On a six-rotor spraying drone, this tube carries a motor pod outward from the arm's fold joint. All distances are from its inner end. A joint sleeve of 40.3 mm bore is bonded over the first 50 mm, and an upright 8 mm strut inside it crosses the tube at 32 mm. The pod's split clamp, 40 mm bore, grips from 300 mm to the tube's end at 353 mm, and a 4 mm pin stands up out of the clamp's lower half at 310 mm, reaching 5 mm in from the tube's surface. The motor's axis is at 405 mm; it pulls up with 150 N and twists the pod with 5.7 N m about the upright. A 9 mm cable loom with spare turns lies inside. Yearly need: 900, for use in mist and dust.

Sawn 6061-T6 tube, 40 mm outside with a 1.5 mm wall, fits both neighbours without machining its outside and leaves a 37 mm bore for the loom's turns.

The weakest section is at the strut, whose 8.1 mm hole cuts the top and bottom walls, where bending is highest. The moment there is 150 N × 0.373 m = 56 N m, and the remaining section modulus is about 1,230 mm³. That gives 45 MPa even if the bonded sleeve helps with nothing.

The pod's pin gets a 4.1 mm hole in the lower wall only, since it comes from below and ends inside. It sets the pod upright on the tube and keeps it from sliding off if the clamp loosens. The tube is anodised against the spray.

The model, in CadQuery:

```python
"""Outer tube."""

import cadquery as cq

FOLD_REACH = 415  # fold seam to motor axis
TUBE_D, TUBE_WALL = 40, 1.5
TUBE_GAP = 10  # from the fold seam to each tube's end
OUTER_TUBE = 353
CROSS_BOLT_X = 42
STRUT_D = 8
STRUT_HOLE = STRUT_D + 0.1
TUBE_END = TUBE_GAP + OUTER_TUBE - FOLD_REACH
POD_PIN_X = -95
POD_PIN = 4

POD_PIN_HOLE = (OUTER_TUBE + POD_PIN_X - TUBE_END, POD_PIN + 0.1)  # in the lower wall only

tube = (
    cq.Workplane("YZ")
    .circle(TUBE_D / 2)
    .circle(TUBE_D / 2 - TUBE_WALL)
    .extrude(OUTER_TUBE)
)
cross_bolt = (
    cq.Workplane("XY")
    .center(CROSS_BOLT_X - TUBE_GAP, 0)
    .circle(STRUT_HOLE / 2)
    .extrude(TUBE_D, both=True)
)
pod_pin = (
    cq.Workplane("XY")
    .center(POD_PIN_HOLE[0], 0)
    .circle(POD_PIN_HOLE[1] / 2)
    .extrude(-TUBE_D)
)

result = tube.cut(cross_bolt).cut(pod_pin)
```
